- One of two mirrored flaps that close the outlet of a rice serving machine. Shut, they hold back rice; open, they let it fall into a bowl.
- Shaft: horizontal, 9 mm across with two flats 7 apart, which lie level while the flap is shut. Its last 19 mm are free, and a 14 mm collar stands 19.5 mm behind its tip.
- A removable front plate, its back 54.5 mm ahead of the shaft's tip, offers a 10.5 mm hole on the same axis, 4.5 mm deep.
- The other flap's axis is 126 mm to the right, at the same height. Its shaft is 10 mm across with flats 6 apart; this flap must not go on it.
- The chute above ends 12 mm over the axis and is open to within 8 mm of it.
- Stroke 60° in 0.3 s. Open, nothing may hang more than 80 mm below the axis.
- Load: half of 500 g of wet, sticky rice; up to 1.3 N m if jammed.
- Pulled off by hand and washed daily. 2,000 a year.

Shut, the blade slopes down 30° to the middle. The 60° stroke then leaves it hanging straight down, out of the rice's way, and its tip is 73 to 74 mm below the axis. A flatter blade would still stand in the stream when open.

I mould it in polypropylene, which stands hot water and lets rice go. 130 pips, 0.4 mm high, keep the rice off the upper face, because a wet film on a flat one makes it stick.

The mould draws along the 15 mm hub, with a slide for the pips. The blade therefore thins toward the front, and the bore tapers 0.5°. The bore is closest at the shaft's tip, where it centres the leaf. Its mouth is about 9.4 mm, so the 10 mm shaft can't enter. Spread over all 19 mm, 1.3 N m presses the flats with about 13 MPa at their edges; the taper loads the shaft's tip more, so this needs a test.

A 10 mm pin with a chamfered end runs in the front plate's hole. A small flat tab ends it.

CAD program (FreeCAD, mm):

```python
"""Left leaf, shut. The shaft's axis is x = z = 0, its tip lies at y = -108, and the front is toward -y."""

import FreeCAD as App
import Part
from FreeCAD import Vector
from math import atan, degrees, radians, sqrt, tan

LEAF_X = 63
LEAF_Z = 229
LEAF_TIP_Z = 192
LEAF_Y = (-161.5, -89)
LEAF_HUB = 15
PIP, PIP_PITCH, PIP_ROWS = (2.4, 0.4), (5.6, 4.8), (10, 13)  # the pips that keep rice from sticking to the leaves
CASE_Y = (-80, -55)
NOSE_END = -28
NOSES = {-1: (9, 7), 1: (10, 6)}  # diameter and flats, left and right: neither leaf goes on the other's shaft

ORIGIN = Vector(0, 0, 0)
AXIS = Vector(0, 0, 1)


def oblong(size, z, r=0):
    """A centred rectangular wire at height z, with corner radius r."""
    x, y = size[0] / 2, size[1] / 2
    if not r:
        return Part.makePolygon([Vector(-x, -y, z), Vector(x, -y, z), Vector(x, y, z), Vector(-x, y, z), Vector(-x, -y, z)])
    arcs = []
    for sx, sy in ((-1, -1), (1, -1), (1, 1), (-1, 1)):
        centre = Vector(sx * (x - r), sy * (y - r), z)
        ends = [centre + Vector(sx * r, 0, 0), centre + Vector(0, sy * r, 0)]
        if sx * sy < 0:
            ends.reverse()
        middle = centre + Vector(sx * r / sqrt(2), sy * r / sqrt(2), 0)
        arcs.append((ends[0], middle, ends[1]))
    edges = []
    for k, arc in enumerate(arcs):
        edges.append(Part.Arc(*arc).toShape())
        edges.append(Part.LineSegment(arc[2], arcs[(k + 1) % 4][0]).toShape())
    return Part.Wire(edges)


def pad(size, start, end, draft, r=0):
    """The outline extruded from start to end, narrowing by the draft angle."""
    inset = (end - start) * tan(radians(draft))
    top = (size[0] - 2 * inset, size[1] - 2 * inset)
    return Part.makeLoft([oblong(size, start, r), oblong(top, end, r - inset if r else 0)], True, True)


def peg(d, start, end, draft, at=ORIGIN, along=AXIS):
    """A round boss or hole from start to end, narrowing by the draft angle."""
    length = end - start
    return Part.makeCone(d / 2, d / 2 - length * tan(radians(draft)), length, at + along * start, along)


def prism(points, along):
    """The polygon through the points, extruded."""
    return Part.Face(Part.makePolygon(points + points[:1])).extrude(along)


# Drawn as seen from the front: (x, z), with heights along -y
front, rear = (-y for y in LEAF_Y)
nose_d, flats = NOSES[-1]
slope, seat = (LEAF_Z - LEAF_TIP_Z) / LEAF_X, -CASE_Y[0] - NOSE_END + 1
flare = 2 * (seat - rear) * tan(radians(0.5))  # the drafted bore is close at the shaft's tip

# The blade: its tapering thickness, run down the slope and trimmed to its outline
thickness = prism([
    Vector(4, -4 * slope - 2, rear),
    Vector(4, -4 * slope + 2, rear),
    Vector(4, -4 * slope + 1.2, front),
    Vector(4, -4 * slope - 1.2, front),
], Vector(LEAF_X, -LEAF_X * slope, 0))
outline = prism([
    Vector(0, -LEAF_X, rear),
    Vector(LEAF_X - 0.2, -LEAF_X, rear),
    Vector(LEAF_X - 0.85, -LEAF_X, front),
    Vector(0, -LEAF_X, front),
], Vector(0, 2 * LEAF_X, 0))
blade = thickness.common(outline)

# The hub's seam is turned into the blade, so that its outside stays one face
hub = peg(LEAF_HUB, rear, front, 0.6).rotated(ORIGIN, AXIS, -degrees(atan(slope)))
leaf = hub.fuse(blade).removeSplitter()

# Pips on the blade's upper face
across = Vector(1, -slope, 0).normalize()
up = Vector(slope, 1, 0.8 / (front - rear)).normalize()
forward = across.cross(up)
pips = []
for i in range(PIP_ROWS[0]):
    for j in range(PIP_ROWS[1]):
        at = Vector(0, 2, rear) + across * (13 + i * PIP_PITCH[0]) + forward * (6 + (j + i % 2 / 2) * PIP_PITCH[1])
        pips.append(peg(PIP[0], -0.1, PIP[1], 50, at, up))
leaf = leaf.multiFuse(pips)

leaf = leaf.multiFuse([
    peg(10, front, front + 7, 1),
    peg(10 - 14 * tan(radians(1)), front + 7, front + 8, 45),
    pad((2.6, 7.6), front + 8, front + 15, 3, 1.2),
]).removeSplitter()

# The bore's seam is turned to a flat, where it is cut away
bore = peg(nose_d + 0.08 + flare, rear, front - 3, 0.5).rotated(ORIGIN, AXIS, 90)
bore = bore.common(pad((LEAF_HUB, flats + 0.06 + flare), rear, front - 3, 0.5))
leaf = leaf.cut(bore)
leaf = leaf.cut(peg(4.8, front - 3, front + 4, 1)).removeSplitter()

result = leaf.rotated(ORIGIN, Vector(1, 0, 0), 90)
Part.show(result)
```
